In a robot's wheel suspension a coil spring stands between two upright posts. We need the piece that joins the posts' tops and takes the spring's push. Positions run along the line of the posts, from the middle.

- Posts: 16 mm diameter, at ±42 mm, each with an M6 thread in its top.
- Spring: 34 mm outside diameter, pushes up directly on this piece, centred at 0, with up to 197 N. A 25 mm locating disc with an M6 thread sits inside its top coil.
- Rubber buffers: 28 mm diameter, round the posts and against this piece's underside. They stop the wheel's upward travel.
- The posts and spring must hold together as a unit before the deck above is fitted.
- Deck: 4 mm thick, lies on top. It has 5.8 mm holes at ±23 mm for M5 screws from above, and 13 mm openings at 0 and ±42 mm.
- A tyre runs 24 mm to one side of the line and rises to 4 mm below this piece.
- Yearly need: 4,000.

Until the deck is on, this piece alone spans the posts. Taking the full 197 N in the middle of 84 mm, it bends with 4.1 N m. A strip 38 × 5 mm, less the 6.6 mm hole at its middle, then sees 32 MPa, so S235 is ample.

Thread length sets the 5 mm: the deck's M5 screws bite directly into the plate at ±23 mm, over one screw diameter, and no nuts are needed where a hand couldn't reach them.

The three M6 screws for the posts and the disc pass through clearance holes, and their heads sit inside the deck's 13 mm openings, so the deck lies flat. At 38 mm wide the plate stays 5 mm clear of the tyre's side. It is 114 mm long, 15 mm beyond each post's centre, which covers the buffers' 14 mm radius, with 10 mm corners. Laser cutting, tapping and zinc plating finish it; there are no bends.

The part in build123d (millimetres):

```python
"""Spring bridge. Ties the tops of two posts together and takes the spring's force, so the deck goes on and comes off without load."""

from build123d import *

CLEAR = {3: 3.4, 4: 4.5, 5: 5.5, 6: 6.6, 8: 9}  # ISO 273 medium
GUIDE_SPOTS = [(42, 0), (-42, 0)]
BRIDGE, BRIDGE_HOLES = (114, 38, 5), [(23, 0), (-23, 0)]


def punch(points, d):
    """Round holes in the open sketch."""
    with Locations(*points):
        Circle(d / 2, mode=Mode.SUBTRACT)


with BuildPart() as bridge:
    with BuildSketch():
        RectangleRounded(*BRIDGE[:2], 10)
        punch([(0, 0), *GUIDE_SPOTS], CLEAR[6])
        punch(BRIDGE_HOLES, 5)
    extrude(amount=BRIDGE[2])

result = bridge.part
```
